Radio noise leaks through the gap between an SFP+ plug and its cage unless the two metals touch all round. This piece bridges the gap. Datum: centre of the plug's section; y from its tip. Sizes in mm.
- Plug: 13.55 x 8.55, with a seat 0.2 deep all round from y 37.3 to 47.5, corner radius 0.4.
- Cage: 14 x 8.95 inside, mouth at y 47.5. The plug slides in tip first, many times.
- On the latch face the middle 6 must stay open for a release slider. Beside it, at x 2.85 to 3.35 on each side, the seat has grooves 0.9 deep, from y 37.3 to 42.5, with their outer edges chamfered 0.3.
- Two bumps on that face, 2.5 x 0.6 (long way along y), at x ±4.8, y 40.
- It is put on by hand, without tools or glue.
- 400,000 a year.

With the plug centred the gap is only (14 − 13.55) / 2 = 0.225 mm at the sides and 0.2 mm above and below. The spring has to be very thin, so I use 0.05 mm spring steel 301, stamped and wrapped.

A collar from y 37.4 to 41.9 goes round the seat. On the plug it is open by 6.6 mm on the latch face, and its ends are tucked 0.8 mm into the grooves. Slots of 2.8 x 0.9 mm drop over the bumps, so the band cannot creep when the plug slides. That holds only while the collar grips. With square corners its inside is only 0.05 mm smaller than the seat, while 1° of springback at a corner opens an 8.15 mm side by 0.14 mm, and the grip is gone. So the collar's four corners are bent 6° further, to 96°. That leans each 8.15 mm side in by 0.85 mm, and the collar springs shut on the seat. The program draws it free, with about 5 mm between its ends.

Thirteen fingers, each 1.8 mm wide, run back from the collar. They bow up by 0.48 mm. With the strip's thickness and less the seat's depth, they stand 0.48 + 0.05 − 0.2 = 0.33 mm proud, and the cage presses them in by about 0.1 mm. They are rooted at the front, so the cage mouth meets a slope of about 11° and wipes toward the free ends.

The part in FreeCAD (millimetres):

```python
"""SFP EMI band, drawn free: on the plug its corners are held open to square."""

import math

import FreeCAD as App
import Part
from FreeCAD import Vector

S_W = 13.55
S_H = 8.55
BAND_T, BAND_SEAT, BAND_R, BAND_Y, BAND_GAP, BAND_FINGER, BAND_PITCH, BAND_BOW_R = 0.05, 0.2, 0.4, 37.4, 6.6, 1.8, 2.4, 1
BAND_TUCK, BAND_PRELOAD = 0.8, 6  # degrees that the collar's four corners are bent further than they sit
BAND_X, BAND_Z = S_W / 2 - BAND_SEAT, S_H / 2 - BAND_SEAT  # the collar's middle line if its corners were square, half its thickness into the seat that it grips
BAND_BEND = BAND_R + BAND_T / 2  # radius of the middle line in the corners
BAND_BOW = [(41.9, 0), (42.3, 0), (44.9, 0.5), (47.3, 0)]  # a finger's middle line: y, rise; the 14 x 8.95 cage presses it in by 0.1 or more
BAND_SLOT_W, BAND_SLOT_L, BAND_SLOT_X, BAND_SLOT_Y = 0.9, 2.8, 4.8, 40


def left(d):
    """The direction square to d, on its left."""
    return Vector(-d.y, d.x, 0)


def strip(line, t, r):
    """The section of a strip, t thick, along a middle line that is bent with inside radius r."""
    points = [Vector(u, v, 0) for u, v in line]
    runs = [(q - p).normalize() for p, q in zip(points, points[1:])]
    bends = []
    for p, a, b in zip(points[1:-1], runs, runs[1:]):
        turn = math.copysign(r + t / 2, a.cross(b).z)
        start = p - a * ((r + t / 2) * math.tan(a.getAngle(b) / 2))
        bends.append((start + left(a) * turn, turn, (a, (a + b).normalize(), b)))

    def arcs(side):
        return [[centre + left(d) * (side - turn) for d in dirs] for centre, turn, dirs in bends]

    first, last = left(runs[0]) * (t / 2), left(runs[-1]) * (t / 2)
    edges = []
    p = points[0] + first
    for start, middle, end in arcs(t / 2):
        edges += [Part.LineSegment(p, start).toShape(), Part.Arc(start, middle, end).toShape()]
        p = end
    for q in (points[-1] + last, points[-1] - last):
        edges.append(Part.LineSegment(p, q).toShape())
        p = q
    for end, middle, start in reversed(arcs(-t / 2)):
        edges += [Part.LineSegment(p, start).toShape(), Part.Arc(start, middle, end).toShape()]
        p = end
    for q in (points[0] - first, points[0] + first):
        edges.append(Part.LineSegment(p, q).toShape())
        p = q
    return Part.Face(Part.Wire(edges))


def half_collar():
    """The collar's middle line (x, z) on the right, from its lower corner to its tucked end."""
    out = BAND_BEND * (math.tan(math.radians(45 + BAND_PRELOAD / 2)) - 1)  # moves the corner points out, so that the straights keep their length
    points = [(BAND_X + out, -BAND_Z)]
    for length, way in (
        (2 * (BAND_Z + out), 90 + BAND_PRELOAD),
        (BAND_X - BAND_GAP / 2 + out, 180 + 2 * BAND_PRELOAD),
        (BAND_TUCK, 270 + 2 * BAND_PRELOAD),
    ):
        u, v = points[-1]
        points.append((u + length * math.cos(math.radians(way)), v + length * math.sin(math.radians(way))))
    return points


def carried(piece, side, corners):
    """A piece placed for square corners, carried round by the further bend of 0, 1 or 2 corners on the right (1) or left (-1)."""
    across, up = side * (BAND_X - BAND_BEND), BAND_Z - BAND_BEND
    for height in (up, -up)[2 - corners:]:
        piece = piece.rotated(Vector(across, 0, height), Vector(0, 1, 0), -side * BAND_PRELOAD)
    return piece


x, z = BAND_X, BAND_Z
section = strip(BAND_BOW, BAND_T, BAND_BOW_R).rotated(Vector(0, 0, 0), Vector(1, 1, 1), 120)  # x to y, y to z
finger = section.translated(Vector(-BAND_FINGER / 2, 0, 0)).extrude(Vector(BAND_FINGER, 0, 0))

half = half_collar()
collar = [(-u, v) for u, v in half[::-1]] + half
section = strip(collar, BAND_T, BAND_R).rotated(Vector(0, 0, 0), Vector(1, 0, 0), 90)
band = section.translated(Vector(0, BAND_Y, 0)).extrude(Vector(0, BAND_BOW[0][0] - BAND_Y, 0))
fingers = []
for turn, reach, places, side, corners in (
    (0, z, (2,), 1, 2),
    (0, z, (-2,), -1, 2),
    (90, x, (-1, 0, 1), 1, 1),
    (180, z, range(-2, 3), 1, 0),
    (270, x, (-1, 0, 1), -1, 1),
):
    for n in places:
        placed = finger.translated(Vector(n * BAND_PITCH, 0, reach)).rotated(Vector(0, 0, 0), Vector(0, 1, 0), turn)
        fingers.append(carried(placed, side, corners))
band = band.multiFuse(fingers)

r, h = BAND_SLOT_W / 2, (BAND_SLOT_L - BAND_SLOT_W) / 2
outline = Part.Wire([
    Part.LineSegment(Vector(r, -h, 0), Vector(r, h, 0)).toShape(),
    Part.Arc(Vector(r, h, 0), Vector(0, h + r, 0), Vector(-r, h, 0)).toShape(),
    Part.LineSegment(Vector(-r, h, 0), Vector(-r, -h, 0)).toShape(),
    Part.Arc(Vector(-r, -h, 0), Vector(0, -h - r, 0), Vector(r, -h, 0)).toShape(),
])
for side in (1, -1):
    slot = Part.Face(outline).extrude(Vector(0, 0, S_H)).translated(Vector(side * BAND_SLOT_X, BAND_SLOT_Y, 0))
    band = band.cut(carried(slot, side, 2))

result = band.removeSplitter()
Part.show(result)
```
